Holds a wheel's stub axle in a rover's plastic side wall and carries the gearmotor behind it. Datum: axle line at the wall's inner face.

- Wall: 5 mm thick, 25.3 mm hole on the axle. Clearance holes for M3: ±12 across at 12 above; ±15.5 at 7 below; ±7.75 at 20.4 below.
- Gearhead: face 22 mm inside the wall, 37 mm diameter, centre 7 mm below the axle, with a 12 x 6 mm boss on the axle. Its M3 threads, 4 mm deep, line up with the four lower holes.
- The axle comes in from outside with two 12 x 21 x 5 mm bearings, 9 mm apart. The inner one starts 15.5 mm inside the wall.
- A shelf rests on top, 17.5 mm above the axle. Floor 29.5 mm below.
- Wheel load 33 N, peak 150 N, 56 mm out.
- Keep it light. 80 per year.

At the peak, the outer bearing sees 150 x 69/14 = 740 N, so its seat has to be metal. I mill the block from 6061-T6. Nose, bearing seat, boss pilot and ring groove are cut in one set-up, which keeps motor and axle in line.

A 25 mm nose, 6.5 mm long, centres the block in the wall. The 21 mm seat runs through it to a 19 mm shoulder that touches only the outer ring. A retaining ring in a 22 mm groove near the nose's end holds the bearings, so the axle can be changed from outside. Behind the shoulder a 12.05 mm bore takes the gearhead's boss.

Four screws pass right through into the gearhead. Two more enter M3 threads in the block and hold its upper end, which the wheel's load pulls away from the wall. The body is 43 x 39 x 22 mm, flat on top for the shelf, with five lightening holes between the screws.

CAD program (build123d, mm):

```python
"""Bearing block. Its two bearings take the wheel's load and moment, and go in from outside, up to a shoulder; z = 0 lies on the wall's inner face, z points out through the wall and x points down."""

from math import cos, radians, sin, tan
from build123d import *

GEARHEAD_OFFSET = 7
GEARHEAD_CIRCLE = 31
BOSS_H = 6
BLOCK_W, BLOCK_T, BLOCK_ABOVE, BLOCK_BELOW, BLOCK_R, BLOCK_HEEL_R = 39, 22, 17.5, 25.5, 6, 16  # bearing block
BLOCK_HOLE_D, BLOCK_TAP_AT, BLOCK_TAP_DEPTH, BLOCK_DRILL_DEPTH, BLOCK_PILOT_D, LEAD_IN = 3.4, 12, 7, 9, 12.05, 0.3
LIGHTENING = ((8, 17.5, 0), (7, 13.5, 11.3), (7, 13.5, -11.3), (5, -3, 15.5), (5, -3, -15.5))  # diameter and place of the block's lightening holes
NOSE_D = 25
NOSE_L = 6.5
NOSE_CHAMFER = 0.5
BEARING_D = 21
BEARING_W = 5
BEARING_GAP = 9
END_FLOAT = 0.1
OUTER_SHOULDER_D, SHOULDER_STEP = 19, 0.5
CLIP_D = 22
CLIP_GROOVE_W = 1.1
SEAT_DEPTH = BLOCK_T - BOSS_H - SHOULDER_STEP
CLIP_Z = 2 * BEARING_W + BEARING_GAP + END_FLOAT - SEAT_DEPTH
UP = (Align.CENTER, Align.CENTER, Align.MIN)
DOWN = (Align.CENTER, Align.CENTER, Align.MAX)
SIDES = (-1, 1)


def ring(radius, count, start=0):
    return [(radius * cos(radians(start + k * 360 / count)), radius * sin(radians(start + k * 360 / count))) for k in range(count)]


MOTOR_HOLES = [(GEARHEAD_OFFSET + x, y) for x, y in ring(GEARHEAD_CIRCLE / 2, 6, 30)]
BLOCK_TAPS, BLOCK_HOLES = [(-BLOCK_TAP_AT, j * BLOCK_TAP_AT) for j in SIDES], [h for h in MOTOR_HOLES if h[0] > 0]


def drilled(d, depth):
    """A blind hole with its 118 degree point, down from z = 0."""
    with BuildPart(mode=Mode.PRIVATE) as hole:
        with BuildSketch(Plane.XZ):
            Polygon((0, 0), (0, -depth - d / 2 / tan(radians(59))), (d / 2, -depth), (d / 2, 0), align=None)
        revolve()
    return hole.part


core = drilled(2.5, BLOCK_DRILL_DEPTH)
with BuildPart() as block:
    with BuildSketch() as plan:
        with Locations((-BLOCK_ABOVE, 0)):
            Rectangle(BLOCK_ABOVE + BLOCK_BELOW, BLOCK_W, align=(Align.MIN, Align.CENTER))
        fillet(plan.vertices().group_by(Axis.X)[0], BLOCK_R)
        fillet(plan.vertices().group_by(Axis.X)[-1], BLOCK_HEEL_R)
    extrude(amount=-BLOCK_T)
    Cylinder(NOSE_D / 2, NOSE_L, align=UP)
    chamfer(block.edges().group_by(Axis.Z)[-1], NOSE_CHAMFER)
    with Locations((0, 0, NOSE_L)):
        CounterBoreHole(BLOCK_PILOT_D / 2, BEARING_D / 2, NOSE_L + SEAT_DEPTH)
        Hole(OUTER_SHOULDER_D / 2, NOSE_L + SEAT_DEPTH + SHOULDER_STEP)
    mouths = block.edges().filter_by(GeomType.CIRCLE).filter_by(lambda e: e.is_closed and e.radius < CLIP_D / 2).group_by(Axis.Z)
    chamfer(mouths[0] + mouths[-1], LEAD_IN)
    with Locations((0, 0, CLIP_Z)):
        Cylinder(CLIP_D / 2, CLIP_GROOVE_W, align=UP, mode=Mode.SUBTRACT)
    with Locations(*BLOCK_HOLES):
        Hole(BLOCK_HOLE_D / 2)
    for d, x, y in LIGHTENING:
        with Locations((x, y)):
            Hole(d / 2)
    with Locations(*BLOCK_TAPS):
        add(core, mode=Mode.SUBTRACT)
        Cylinder(1.5, BLOCK_TAP_DEPTH, align=DOWN, mode=Mode.SUBTRACT)  # M3

result = block.part
```
